A hose bracket sits on a robot's forearm, an aluminium tube of 75 mm diameter and 3 mm wall that we won't drill. The bracket's saddle covers half the tube; your part is the other half that holds it on. With the tube's axis as datum, the saddle ends 0.5 mm short of the centre plane. It is 30 mm wide along the tube and has M5 threads at 49 mm to each side, square to that plane. The screws are M5 × 20 with socket heads, tightened from your side.

Worst case is a snagged hose: 100 N along the arm, up to 128 mm from the axis. Nothing may slip or mark the tube badly, and fitters must be able to move the bracket along. People work beside the arm, so keep it low. 6,000 a year.

The tube can't be drilled, so friction has to hold the bracket. The strap is a half ring bored to the tube's own 75 mm, which spreads the squeeze over its full 30 mm width. It stops 0.5 mm short of the centre plane, so a 1 mm slit stays open and the screws always clamp.

With 3 kN in each screw, the two halves resist 0.15 × 2 × 6,000 = 1,800 N along the tube. The snag's moment of 100 × 0.128 = 12.8 N m is a couple of about 640 N over 20 mm of the width, small beside 6 kN of clamping.

The arch is 7 mm thick. The ears reach 12 mm from the centre plane, so an M5 × 20 screw still has 7.5 mm in the saddle's thread. Fillets of 5.5 mm join ear and arch, and a 9.5 mm spot face cuts into them to seat each head flat. It is milled from 6061-T6 plate, since the profile is the same through the width.

The part in build123d (millimetres):

```python
"""Forearm strap."""

from build123d import *

CLEAR = {2: 2.4, 3: 3.4, 4: 4.5, 5: 5.5, 6: 6.6, 8: 9, 10: 11}
HEAD = {2: 3.8, 3: 5.5, 4: 7, 5: 8.5, 6: 10, 8: 13}
FOREARM_TUBE_D = 75
FOREARM_CLAMP_W = 30
CLAMP_WALL, CLAMP_SLIT, CLAMP_EAR, CLAMP_EAR_T, CLAMP_SCREW, CLAMP_FILLET = 7, 1, 17, 12, 11.5, 5.5
CLAMP_PAD = 44
CLAMP_PAD_TOP = 68
UP, DOWN = (Align.CENTER, Align.CENTER, Align.MIN), (Align.CENTER, Align.CENTER, Align.MAX)


def drilled(d, depth):
    Cylinder(d / 2, depth, align=DOWN, mode=Mode.SUBTRACT)


def clamp_outline(d, pad):
    """Half a split clamp, with its two ears; the saddle has a pad for the guide."""
    with BuildSketch() as half:
        Circle(d / 2 + CLAMP_WALL)
        RectangleRounded(d + 2 * CLAMP_EAR, 2 * CLAMP_EAR_T, 1.5)
        if pad:
            Polygon((-d / 2 + 2, 24), (d / 2 - 2, 24), (CLAMP_PAD / 2, CLAMP_PAD_TOP), (-CLAMP_PAD / 2, CLAMP_PAD_TOP), align=None)
        fillet([v for v in half.vertices() if abs(v.Y - CLAMP_EAR_T) < 0.01 and abs(v.X) < d / 2 + CLAMP_WALL], CLAMP_FILLET)
        Circle(d / 2, mode=Mode.SUBTRACT)
        split(bisect_by=Plane.ZX.offset(CLAMP_SLIT / 2))
    return half.sketch


def clamp_screws(d, y):
    return [Pos(side * (d / 2 + CLAMP_SCREW), y, 0) * Rot(-90, 0, 0) for side in (-1, 1)]


d = FOREARM_TUBE_D
width = FOREARM_CLAMP_W

with BuildPart() as part:
    extrude(clamp_outline(d, False), width / 2, both=True)
    with Locations(*clamp_screws(d, CLAMP_EAR_T)):
        drilled(CLEAR[5], CLAMP_EAR_T)
        Cylinder((HEAD[5] + 1) / 2, 8, align=UP, mode=Mode.SUBTRACT)

result = part.part
```
